- Purpose: to lead rinse water and spent nitrogen out of a dryer's bowl into a soft PVC hose.
- Datum: centre of the outlet hole, on the inner face of the bowl's back plate. The stub's axis falls 10° to the rear.
- Back plate: 4 mm thick, hole 32.2 mm, joined watertight for good.
- The trough in front of it has its floor 14.5 mm below the datum. No water may stay behind a sill.
- Hose: 31.75 mm inside. It starts 12 mm behind the datum and needs 32 mm of grip.
- A worm-drive clip, 12 mm wide, sits with its middle 16 mm from the hose's end.
- Flow: 7.6 l/min of water without pressure, later 144 l/min of gas at up to 80 °C.
- Deionized water and dilute peroxide.
- 200 a year.

The trough's floor fixes the bore: 2 x 14.5 = 29 mm puts the bottom of the tube level with the floor, so nothing stays behind. The outside is 32 mm, which enters the plate's hole and stretches the 31.75 mm hose slightly. That leaves a wall of 1.5 mm.

A bore of 29 mm is ample. Even running full, 127 cm³/s through 6.6 cm² moves at only 19 cm/s.

It is made from 316L tube, which welds to the bowl and stands the peroxide. A lathe faces it to 44 mm: 12 mm up to the hose and 32 mm inside it. An 0.8 mm chamfer leads the hose on.

Three grooves, 3 mm wide and 0.5 mm deep, lie exactly under the 12 mm clip, which squeezes the hose into them. The wall there is still 1 mm. The front end is square and finishes flush with the plate's inner face.

The part in build123d (millimetres):

```python
"""Drain stub."""

from build123d import *

BOWL_D = 240
DRAIN_L = 44
DRAIN_WALL = 1.5
HOSE_TAIL = 32
HOSE_D0 = 252
CLIP_SET = 16
STUB_GROOVE = (3, 0.5)
STUB_GROOVE_PITCH = 4.5


def outline(points, plane=Plane.XY):
    """A closed sketch through corners (u, v) or (u, v, radius)."""
    points = list(points)
    if sum(a[0] * b[1] - a[1] * b[0] for a, b in zip(points, points[1:] + points[:1])) < 0:
        points.reverse()
    with BuildSketch(plane) as sketch:
        Polygon(*[p[:2] for p in points], align=None)
        for p in points:
            if len(p) == 3:
                fillet(sketch.vertices().sort_by_distance((p[0], p[1], 0))[0], p[2])
    return sketch.sketch


def steps(*rows, bore=0):
    """Half section of a turned piece from rows (diameter, from z, to z), rising in z."""
    rim = [p for d, z0, z1 in rows for p in ((d / 2, z0), (d / 2, z1))]
    return outline([(bore / 2, rows[0][1]), *rim, (bore / 2, rows[-1][2])], Plane.XZ)


def rims(part, d, *zs):
    """The circular edges of that diameter at those heights."""
    return [e for e in part.edges().filter_by(GeomType.CIRCLE) if abs(e.radius - d / 2) < 1e-3 and any(abs(e.arc_center.Z - z) < 1e-3 for z in zs)]


def hose_grooves(middle):
    """A clip squeezes the hose into these three."""
    wide, deep = STUB_GROOVE
    for z in (middle + k * STUB_GROOVE_PITCH for k in (-1, 0, 1)):
        revolve(steps((HOSE_TAIL, z - wide / 2, z + wide / 2), bore=HOSE_TAIL - 2 * deep), Axis.Z, mode=Mode.SUBTRACT)


with BuildPart() as p:
    revolve(steps((HOSE_TAIL, 0, DRAIN_L), bore=HOSE_TAIL - 2 * DRAIN_WALL), Axis.Z)
    chamfer(rims(p, HOSE_TAIL, DRAIN_L), 0.8)
    hose_grooves(HOSE_D0 + CLIP_SET - BOWL_D)

result = p.part
```
